Last gear and output shaft of a small servo, 50,000 a year. Heights are from the lower bearing's top face, in mm.

1. Bearings: 4×7×2 below z 0; 6×10×2.5 from z 9.9. Screwing the housing together must not preload them.
2. Driver: 14 teeth, module 0.4, 25°, shifted +0.5, tip 6.68, 9.0 from the axis, z 3.45 to 6.95. This gear needs 31 teeth.
3. On the driver's axis, wheels of 12.3 diameter at z 0.75 to 1.55 and 11.1 above z 6.95.
4. Sensor rotor at z −5.1 to −3.0, D-hole 4 by 3.5, sliding.
5. A 1.5×6 hardened pin, 4.3 from the axis on the D-flat's side, hangs down to z 0.45 and takes 102 N at the stops.
6. Arms: 25-tooth spline, 5.9 across, z 13.3 to 17; M3 screw.
7. Load: 0.44 N·m, plus 44 N sideways at z 16.

Wheel, shaft and spline are one piece of 7075-T6, light and with no joint in the torque path. Both bearing seats are turned in one holding so that they run true. The teeth are then hobbed and hard anodised, while fits, thread and spline stay bare.

The seats are 3.994 and 5.994 mm, so the shaft slides into its bearings. The upper shoulder stops 0.15 mm short of its bearing; that float prevents preload.

The shaft is 4.8 mm below the wheel and 6.5 mm above it, which clears the neighbouring wheels by 0.45 and 0.2 mm. The wheel is 12.8 mm across and 3 mm thick. The stop pin's hole goes right through it, 0.01 mm tight, and leaves about 0.45 mm to the tooth roots.

Under the spline a 5.2 mm groove gives the cutter run-out. With the M3 hole inside, torsion there is 440 × 2.6 / 63.8 = 18 MPa. The sensor's flat lies 1.5 mm from the axis.

The model, in CadQuery:

```python
"""Output gear. The origin lies in the stub's end. The stop pin and the sensor's flat lie toward +x, so that the sensor is at mid-track when the pin is midway."""

import math
import cadquery as cq

LEAD_IN = 0.2
DECK_TOP = 16.0
POT_H = 2.1
POT_TOP = 13.0
POT_FLOAT = 0.1
POT_FLAT = 1.5
POT_Z = POT_TOP - POT_H
STAGES = [(0.3, 7, 40, 0.8), (0.3, 9, 36, 1.0), (0.3, 9, 36, 2.6), (0.4, 14, 31, 3.0)]
PRESSURE_ANGLES = [25, 20, 25, 25]
SHIFT = 0.5
WHEEL_SHIFTS = [-0.5, -0.4, -0.5, -0.5]
BACKLASHES = [0.08, 0.06, 0.04, 0.075]  # once anodised; wide at the motor, which must never bind, and at the output, whose ball bearings don't yield to run-out
ANODISING = 0.025  # half of it grows outward on each flank
THINNING = [backlash + ANODISING + 2 * m * (SHIFT + shift) * math.tan(math.radians(angle))  # all comes off the wheels' teeth
            for (m, *_), backlash, shift, angle in zip(STAGES, BACKLASHES, WHEEL_SHIFTS, PRESSURE_ANGLES)]
FACES = [stage[3] for stage in STAGES]
WHEEL_D = [m * (wheel + 2 + 2 * shift) for (m, _, wheel, _), shift in zip(STAGES, WHEEL_SHIFTS)]
PIN_GRIP = 0.01
BUSH_FLANGE_T = 0.2
DECK_BUSH_Z = 16.5
END_PLAY, GEAR_GAP, TOOTH_EDGE = 0.05, 0.45, 0.1
WHEEL_Z = [DECK_BUSH_Z + BUSH_FLANGE_T + END_PLAY]  # undersides of the four wheels
WHEEL_Z.append(WHEEL_Z[0] + FACES[0] + GEAR_GAP)
THIRD_Z = WHEEL_Z[1] + FACES[1] + GEAR_GAP
GEAR_TOP = THIRD_Z + FACES[3]
WHEEL_Z += [GEAR_TOP + GEAR_GAP + END_PLAY, THIRD_Z]
TRAIN_TOP = WHEEL_Z[2] + FACES[2] + TOOTH_EDGE  # the pinions' ends take the thrust, clear of the third wheel
COVER_BUSH_Z = TRAIN_TOP + END_PLAY + BUSH_FLANGE_T
SPLINE_TEETH, SPLINE_D, SPLINE_TOP, SPLINE_CHAMFER = 25, 5.9, 33.0, 0.45
SPLINE_ROOT_D = 5.35  # its grooves are right-angled
RUN_OUT_D, RUN_OUT_W = 5.2, 0.5  # groove under the spline
ARM_THREAD = 3.0
ARM_SINK = 3.6
ARM_THREAD_L, ARM_DRILL, ARM_DRILL_L = 5.0, 2.5, 6.0
ARM_DRILL_TIP = ARM_DRILL_L + ARM_DRILL / 2 / math.tan(math.radians(118 / 2))
UPPER_BEARING, UPPER_Z = (6.0, 10.0, 2.5), COVER_BUSH_Z  # MR106: bore, outside, width
LOWER_BEARING = (4.0, 7.0, 2.0)
BEARING_PLAY, OUTPUT_FLOAT = 0.006, 0.15  # the float lies under the upper bearing, so that the case screws can't preload the pair
UPPER_SHAFT_D, LOWER_SHAFT_D, STUB_CHAMFER = 6.5, 4.8, 0.3  # between the wheel and each bearing
STUB_Z, FLAT_TOP = POT_Z - STUB_CHAMFER - POT_FLOAT, POT_TOP + 0.5
SPLINE_FROM = UPPER_Z + UPPER_BEARING[2] + RUN_OUT_W
STOP_D = 1.5
STOP_R = 4.3


def polar(r, angle):
    return (r * math.cos(angle), r * math.sin(angle))


def flank(stage, teeth, shift, tip_d, thinning=0.0):
    """One involute flank from root to tip, as (radius, angle from the tooth's middle)."""
    module, alpha = STAGES[stage][0], math.radians(PRESSURE_ANGLES[stage])
    base, root = module * teeth / 2 * math.cos(alpha), module * (teeth / 2 - 1.25 + shift)
    half = (math.pi / 2 + 2 * shift * math.tan(alpha) - thinning / module) / teeth + math.tan(alpha) - alpha
    points = [(root, half)]
    for r in (base, base + 0.4 * (tip_d / 2 - base), tip_d / 2):
        roll = math.acos(base / r)
        points.append((r, half - math.tan(roll) + roll))
    return points


def toothed(teeth, side):
    """The outline of a gear with the given flank, a tooth on +x."""
    pitch = 2 * math.pi / teeth
    (root, half), tip = side[0], side[-1][0]
    outline = cq.Workplane("XY").moveTo(*polar(root, -half))
    for k in range(teeth):
        at = k * pitch
        rising, falling = [[polar(r, at + way * a) for r, a in side] for way in (-1, 1)]
        outline = (
            outline.lineTo(*rising[1])
            .threePointArc(rising[2], rising[3])
            .threePointArc(polar(tip, at), falling[3])
            .threePointArc(falling[2], falling[1])
            .lineTo(*falling[0])
            .threePointArc(polar(root, at + pitch / 2), polar(root, at + pitch - half))
        )
    return outline.close()


def wheel_face(stage):
    teeth = STAGES[stage][2]
    return toothed(teeth, flank(stage, teeth, WHEEL_SHIFTS[stage], WHEEL_D[stage], THINNING[stage]))


def turned(profile):
    """A round piece, from its half section (radius, height), revolved about z."""
    return cq.Workplane("XZ").polyline(profile).close().revolve(360, (0, 0, 0), (0, 1, 0))


def seat(d, depth, lead_in=LEAD_IN):
    """The room of a round seat that opens at z = 0 and runs up, with its lead-in."""
    return turned([(0, 0), (d / 2 + lead_in, 0), (d / 2, lead_in), (d / 2, depth), (0, depth)])


def output_profile():
    """The output gear's shaft, from the end of its stub to the top of the spline."""
    stub_r, journal_r = (LOWER_BEARING[0] - BEARING_PLAY) / 2, (UPPER_BEARING[0] - BEARING_PLAY) / 2
    shoulder, journal_top = UPPER_Z - OUTPUT_FLOAT, SPLINE_FROM - RUN_OUT_W
    points = [(stub_r - STUB_CHAMFER, STUB_Z), (stub_r, STUB_Z + STUB_CHAMFER), (stub_r, DECK_TOP), (LOWER_SHAFT_D / 2, DECK_TOP),
              (LOWER_SHAFT_D / 2, GEAR_TOP), (UPPER_SHAFT_D / 2, GEAR_TOP), (UPPER_SHAFT_D / 2, shoulder), (journal_r, shoulder),
              (journal_r, journal_top - LEAD_IN), (journal_r - LEAD_IN, journal_top), (RUN_OUT_D / 2, journal_top), (RUN_OUT_D / 2, SPLINE_FROM),
              (SPLINE_D / 2, SPLINE_FROM), (SPLINE_D / 2, SPLINE_TOP - SPLINE_CHAMFER), (SPLINE_D / 2 - SPLINE_CHAMFER, SPLINE_TOP)]
    return [(r, z - STUB_Z) for r, z in points]


top = SPLINE_TOP - STUB_Z
wheel = wheel_face(3).extrude(FACES[3]).translate((0, 0, WHEEL_Z[3] - STUB_Z))
gear = turned([(0, 0), *output_profile(), (0, top)]).union(wheel)

# hole for the stop pin
gear = gear.cut(seat(STOP_D - PIN_GRIP, FACES[3], TOOTH_EDGE).translate((STOP_R, 0, WHEEL_Z[3] - STUB_Z)))

# Spline
groove_depth = (SPLINE_D - SPLINE_ROOT_D) / 2 + 0.05  # just past the outside, so that the grooves stay apart
groove = (
    cq.Workplane("XY", origin=(0, 0, SPLINE_FROM - STUB_Z))
    .polyline([(0, 0), (groove_depth, -groove_depth), (groove_depth, groove_depth)])
    .close()
    .extrude(SPLINE_TOP - SPLINE_FROM)
    .val()
)
grooves = (
    cq.Workplane("XY")
    .polarArray(SPLINE_ROOT_D / 2, 0, 360, SPLINE_TEETH)
    .eachpoint(lambda loc: groove.moved(loc), useLocalCoordinates=True)
)
gear = gear.cut(grooves)

# Countersunk M3 hole for the arm's screw
sink = (ARM_SINK - ARM_THREAD) / 2
gear = gear.cut(
    turned([(0, top), (ARM_SINK / 2, top), (ARM_THREAD / 2, top - sink), (ARM_THREAD / 2, top - ARM_THREAD_L), (ARM_DRILL / 2, top - ARM_THREAD_L),
            (ARM_DRILL / 2, top - ARM_DRILL_L), (0, top - ARM_DRILL_TIP)])
)

# Flat for the potentiometer's D-hole, with its lead-in
flat = (
    cq.Workplane("XZ")
    .polyline([(POT_FLAT - STUB_CHAMFER, 0), (LOWER_SHAFT_D, 0), (LOWER_SHAFT_D, FLAT_TOP - STUB_Z), (POT_FLAT, FLAT_TOP - STUB_Z), (POT_FLAT, STUB_CHAMFER)])
    .close()
    .extrude(LOWER_SHAFT_D, both=True)
)
result = gear.cut(flat)
```
